A robot arm stands on four slotted posts. On the left side, two of them need a tie that also carries electrics.

- Posts: 40 × 40, 472 long, 242 apart between centres, with 8 mm slots for M6 nuts. Datum: midway between them at their lower ends; u forward, v up.
- The arm's peak twist of 204 N m, shared with the opposite side 345 away, pushes the top sideways with about 600 N.
- Computer, 1.5 kg: M4 at u ±93, v 223 and 317.
- Wheel driver, 0.65 kg: M4 at u ±83, v 103 and 177.
- Support behind the stop button: M4 at u 3 and 41, v 446. It passes on blows to the button.
- Leads must pass from the outer side inward between v 350 and 420.
- Everything stays between the deck at v 0 and the arm's plate at v 472.
- Indoors, dry. 10 a year.

Six hundred newtons of racking call for a shear plate between the posts. I use 5 mm aluminium 5052, laser-cut to 282 × 390, so it covers both posts to their outer edges.

Four M6 screws sit at u ±121, v 80 and 440. Spacing them 360 apart in height keeps the frame square. The racking moment is 600 × 0.472 = 283 N m. Over the 242 between the posts it puts 585 N on each screw, and with 300 × 472 / 360 = 393 N sideways that makes about 705 N.

Computer, driver and button support screw into M4 threads cut through the plate. Five millimetres give seven pitches, so no nuts are needed behind it.

A window of 170 × 76 with 14 mm corners, centred at v 386, lets the leads through. Material stays all round it, so the plate still works in shear. Its lower edge, at v 348, is only 2 below the leads, and left sharp from the laser it could chafe them while the robot drives. So both rims of the window are rounded to 1 mm after cutting, before the leads go in.

CAD program (CadQuery, mm):

```python
"""Left brace. x is the brief's u; y is the height above the floor, v + 330; z = 0 lies on the posts, and z points outward."""

import cadquery as cq

STOP_AT = (15, 703)
POST = 40
BRACE_T = 5
BRACE_Z = (395, 785)
UPPER_Y = (-84, 158)
CLEAR = {3: 3.4, 4: 4.5, 5: 5.5, 6: 6.6, 8: 9, 10: 11}


def corners(width, height, x=0, y=0):
    return [(x + u * width / 2, y + v * height / 2) for u, v in ((-1, -1), (1, -1), (1, 1), (-1, 1))]


def pad(width, height, radius, thickness, at=(0, 0)):
    """A rectangle with round corners, extruded."""
    return cq.Workplane("XY", origin=(*at, 0)).rect(width, height).extrude(thickness).edges("|Z").fillet(radius)


def bosses(points, d, thickness):
    return cq.Workplane("XY").pushPoints(points).circle(d / 2).extrude(thickness)


BRACE_Y, BRACE_HALF = sum(UPPER_Y) / 2, (UPPER_Y[1] - UPPER_Y[0]) / 2
BRACE_SCREWS = corners(2 * BRACE_HALF, BRACE_Z[1] - BRACE_Z[0] - 30, 0, sum(BRACE_Z) / 2)
EAR = 14
UNITS = {  # place on the brace, length, width
    "Computer": ((0, 600), 170, 110),
    "Wheel driver": ((0, 470), 150, 90)}
UNIT_THREAD = 4
PROP_W = 56
PROP_Z = BRACE_Z[1] - 9
PROP_THREAD = 4


def unit_taps():
    """The threads that the units on the brace need."""
    return [p for at, length, width in UNITS.values() for p in corners(length + EAR + 2, width - 16, *at)]


PROP_SCREWS = [(BRACE_Y - STOP_AT[0] + side * (PROP_W / 2 - 9), PROP_Z) for side in (-1, 1)]
BRACE_WINDOW, BRACE_WINDOW_Z, BRACE_WINDOW_RIM = (170, 76), 716, 1


def make_brace():
    """It braces two posts and carries the electrics of its side."""
    plate = pad(2 * BRACE_HALF + POST, BRACE_Z[1] - BRACE_Z[0], 6, BRACE_T, (0, sum(BRACE_Z) / 2))
    plate = plate.cut(pad(*BRACE_WINDOW, 14, BRACE_T, (0, BRACE_WINDOW_Z)))
    # Both rims of the window are round, so that they don't chafe the leads
    (x0, y0), _, (x1, y1), _ = corners(BRACE_WINDOW[0] + 2, BRACE_WINDOW[1] + 2, 0, BRACE_WINDOW_Z)
    window = cq.selectors.BoxSelector((x0, y0, -1), (x1, y1, BRACE_T + 1))
    plate = plate.faces("|Z").edges(window).fillet(BRACE_WINDOW_RIM)
    return (
        plate
        .cut(bosses(unit_taps(), UNIT_THREAD, BRACE_T))
        .cut(bosses(PROP_SCREWS, PROP_THREAD, BRACE_T))
        .cut(bosses(BRACE_SCREWS, CLEAR[6], BRACE_T))
    )


result = make_brace()
```
